An idler wheel of a rail cart needs its own axle, turning with it in two bearings. With the wheel's middle as datum, the hub is 105 mm wide with a 100 H7 bore and a keyway for a 28 x 16 x 90 key. The spherical roller bearings, 80 x 140 x 33, are centred 125 mm to each side. Between hub and bearing, on both sides, runs a seal for a 95 mm shaft. Each bearing's inner ring is held by an end plate with three M10 screws on a 50 circle. At worst the wheel carries 123 kN, and the rail pushes its flange toward the cart's middle. Grease inside, grit outside; 40 a year.

With supports 250 mm apart, the wheel's load bends the axle with 123 x 0.25 / 4 = 7.7 kN m. At the 100 mm seat, less its 10 mm deep keyway, that is 89 MPa, which 42CrMo4 carries with room for fatigue.

The diameters step down outward: 100.07 for the pressed wheel, 95 for the seal and 80.02 for the bearing. So every part slides over smaller seats only. On the inner side a collar of 116 mm, 8 thick, takes the flange's thrust, so the press fit doesn't have to.

The bearings seat against the 95 mm shoulders. The axle ends 0.5 mm inside each ring, so the end plates clamp the ring and not the shaft. That makes it 282 mm long, with M10 threads 24 deep in both faces.

It is turned from both ends, and the centre holes stay in for grinding the seats true to each other.

CAD program (CadQuery, mm):

```python
"""Axle end."""

import math
import cadquery as cq

SIDES = (-1, 1)
PITCH = {3: 0.5, 4: 0.7, 5: 0.8, 6: 1, 8: 1.25, 10: 1.5, 12: 1.75, 16: 2, 20: 2.5}  # ISO 261 coarse
DRILL_POINT = 118


def ring(pcd, count, start=0):
    return [(pcd / 2 * math.cos(a), pcd / 2 * math.sin(a)) for a in (math.radians(start + k * 360 / count) for k in range(count))]


WHEEL_W = 105
WHEEL_BORE, WHEEL_SEAT_D = 100, 100.07  # H7/s6
BEARING_BORE = 80
BEARING_W = 33
JOURNAL_D = BEARING_BORE + 0.02  # m6
HOUSING_A = 125  # from the wheel's middle to each bearing's
SEAL_BORE = 95
COLLAR_D, COLLAR_L, SHOULDER_R, LEAD_IN = 116, 8, 1, 1  # the collar takes the flange's thrust
CENTRE_DEPTH = 5  # the 60 degree centre holes that a shaft is ground on
STAND_BACK = 0.5  # a seat ends this far inside its ring, so that the end plate bears on the ring
RING_A = HOUSING_A + BEARING_W / 2
BEARING_SEATS = [(SEAL_BORE, HOUSING_A - BEARING_W / 2), (JOURNAL_D, RING_A - STAND_BACK)]
OUTER_SEATS = [(WHEEL_SEAT_D, WHEEL_W / 2), *BEARING_SEATS]
WHEEL_KEY = (90, 28, 16)  # DIN 6885
KEY_DEPTH = 10
RETAINER_PCD = 50
RETAINER_SCREWS = 3
RETAINER_THREAD = 24


def tap_drill(d):
    return round(d - PITCH[d] + 0.01, 1)


def drill_depth(d, thread):
    return thread + 3 * PITCH[d]


def drill_point(d):
    return d / 2 / math.tan(math.radians(DRILL_POINT / 2))


def tapped_hole(d, thread):
    """A blind thread down from the face, over its drilled hole."""
    core, depth = tap_drill(d), drill_depth(d, thread)
    outline = [(0, 2), (d / 2, 2), (d / 2, -thread), (core / 2, -thread), (core / 2, -depth), (0, -depth - drill_point(core))]
    return cq.Workplane("XZ").polyline(outline).close().revolve(360, (0, 0, 0), (0, 1, 0)).val()


def stepped_end(d, z, seats, way):
    """The corners and fillets of a shaft from diameter d, which ends at z, down its seats to the axis."""
    corners, rounds = [], []
    for seat, end in [*seats, (0, None)]:
        corners += [(d / 2, z - way * LEAD_IN), (d / 2 - LEAD_IN, z), (seat / 2, z)]
        if seat:
            rounds.append((seat / 2, z))
            d, z = seat, way * end
    return corners, rounds


below, low_rounds = stepped_end(COLLAR_D, -WHEEL_W / 2 - COLLAR_L, BEARING_SEATS, -1)
above, high_rounds = stepped_end(COLLAR_D, -WHEEL_W / 2, OUTER_SEATS, 1)


def is_shoulder(edge):
    """Whether an edge is the inner corner of a shoulder."""
    return edge.geomType() == "CIRCLE" and any(
        abs(edge.radius() - r) < 1e-3 and abs(edge.Center().z - z) < 1e-3 for r, z in low_rounds + high_rounds
    )


axle = (
    cq.Workplane("XZ")
    .polyline(below[::-1] + above)
    .close()
    .revolve(360, (0, 0, 0), (0, 1, 0))
    .edges()
    .filter(is_shoulder)
    .fillet(SHOULDER_R)
)

key_length, key_width, key_height = WHEEL_KEY
keyway = (
    cq.Workplane(cq.Plane(origin=(WHEEL_BORE / 2 - KEY_DEPTH, 0, 0), xDir=(0, 0, 1), normal=(1, 0, 0)))
    .slot2D(key_length, key_width)
    .extrude(key_height)
)
axle = axle.cut(keyway)

retainer_hole = tapped_hole(10, RETAINER_THREAD)
for s in SIDES:
    end = s * (RING_A - STAND_BACK)
    centre = cq.Solid.makeCone(
        CENTRE_DEPTH * math.tan(math.radians(30)), 0, CENTRE_DEPTH, pnt=cq.Vector(0, 0, end), dir=cq.Vector(0, 0, -s)
    )
    holes = (
        cq.Workplane(cq.Plane(origin=(0, 0, end), xDir=(1, 0, 0), normal=(0, 0, s)))
        .pushPoints(ring(RETAINER_PCD, RETAINER_SCREWS))
        .eachpoint(lambda loc: retainer_hole.moved(loc), useLocalCoordinates=True)
    )
    axle = axle.cut(cq.Workplane(obj=centre)).cut(holes)

result = axle
```
